Twenty-eight magnets circle the core of a robot joint motor. This ring holds them, closes their flux on the outside, and passes their torque to the output cap. Take z = 0 at the cap's shoulder.

- Cap: aluminium, with a shoulder 68 mm across and a seat 64.55 mm across and 4.5 mm long, its last 1 mm slotted for the magnets. Bonded.
- Magnets: 4.5 mm wide, with outer faces at radius 32.26 mm, from z 3.5 to 27.5. Glued, with poles alternating. The field at their faces is about 0.93 T.
- Fixed base: a lip 64 mm across starts at z 28.5, and a rim 68 mm across at z 30. The ring should overlap the lip to keep dirt out, and touch neither.
- Peak torque is 2.68 N m, top speed 720 rpm.
- The outside is open to room air and to hands, and may be 75 mm across at most.
- 1,500 a year.

The ring must carry flux, which rules out aluminium and austenitic stainless. Mild steel S235 does it cheaply. Tube is the nearest stock, and turning bore, outside and seating end in one chucking keeps them concentric. Dark grey paint stops rust on the outside. The bore and the seating end are masked and stay bare: a coat 0.04 mm thick would take 0.08 mm off the bore, and the ring would no longer go onto the cap. Once the magnets are glued in, a thin coat of varnish, brushed on the steel still bare between them and past their ends, keeps rust out of the bore.

Half a magnet's flux passes through the wall on each side: 0.93 T × 2.25 mm over 1.7 mm gives 1.2 T, well below saturation. The outside is then 68 mm, flush with the cap and the base.

The bore is 64.6 mm. That leaves 0.05 mm on the cap's seat and 0.08 mm round the magnets, both on the diameter, for adhesive. At peak torque the cap's joint sees 83 N over some 690 mm², or 0.1 MPa.

At 29 mm long, the ring passes 0.5 mm over the lip, clears it by 0.3 mm, and stays 1 mm off the rim. The bore has 0.3 mm chamfers to lead it onto the cap.

CAD program (build123d, mm):

```python
"""Rotor sleeve. The steel ring that closes the magnets' flux; z = 0 lies on the cap."""

from build123d import *

BODY_D = 68
SLEEVE_L = 29
BREAK, LEAD_IN, CHAMFER = 0.2, 0.3, 0.5
SLEEVE_BORE = 64.6

with BuildPart() as sleeve:
    with BuildSketch():
        Circle(BODY_D / 2)
        Circle(SLEEVE_BORE / 2, mode=Mode.SUBTRACT)
    extrude(amount=SLEEVE_L)
    chamfer(sleeve.edges().group_by(Axis.Z)[-1].sort_by(SortBy.RADIUS)[-1], CHAMFER)
    chamfer(sleeve.edges().group_by(Axis.Z)[0].sort_by(SortBy.RADIUS)[-1], BREAK)
    chamfer(sleeve.edges().filter_by(GeomType.CIRCLE).group_by(SortBy.RADIUS)[0], LEAD_IN)

result = sleeve.part
```
